Requirements for the part that keeps the magnets of a small servomotor on their rotor if the glue lets go:

- Twenty magnets in two rows, each 19 mm long and 1.79 g, with their middle 10.2 mm from the axis. The crowns reach a diameter of 22.7 mm.
- A brass ring, 22.7 mm in diameter and 2 mm thick, at each end. The part is bonded to rings and magnets, so it covers 42 mm in all.
- Stator bore 23.6 mm. Keep at least 0.25 mm of running gap on each side.
- Speed up to 6000 rpm, temperature up to 120 °C.
- It lies in the magnetic gap, so it must not short the poles, and every tenth of a millimetre costs torque.
- 30,000 a year.

How thin can it be? At 6000 rpm each magnet pulls outward with 0.00179 x 628² x 0.0102 = 7.2 N. Ten magnets over 19 mm stress a 0.1 mm wall to 72 / (2π x 0.1 x 19) = 6 MPa. Stainless 304 yields above 200 MPa and hardly carries a magnetic field, so 0.1 mm of it is ample.

A seamless tube this thin would have to be drawn or turned, and would bend in the chuck. Foil is simpler: a blank is cut by laser, rolled round a mandrel and welded along its seam.

The inside is 22.8 mm, which leaves 0.05 mm all round for the glue. The outside is then 23.0 mm and the running gap 0.3 mm. At 42 mm long the sleeve reaches over both brass rings, so its ends are supported.

CAD program (build123d, mm):

```python
"""Rotor sleeve. Rolled from strip and laser-welded along its seam."""

from build123d import *

ROW_AT = 11.5
ROW_L = 19
SLEEVE_D = 23
SLEEVE_T = 0.1
RING_T = 2
ROTOR_AT, ROTOR_END_AT = ROW_AT - RING_T, ROW_AT + 2 * ROW_L + RING_T
MIN_Z = (Align.CENTER, Align.CENTER, Align.MIN)
outside = SLEEVE_D
inside = SLEEVE_D - 2 * SLEEVE_T
height = ROTOR_END_AT - ROTOR_AT

with BuildPart() as part:
    Cylinder(outside / 2, height, align=MIN_Z)
    Cylinder(inside / 2, height, align=MIN_Z, mode=Mode.SUBTRACT)

result = part.part
```
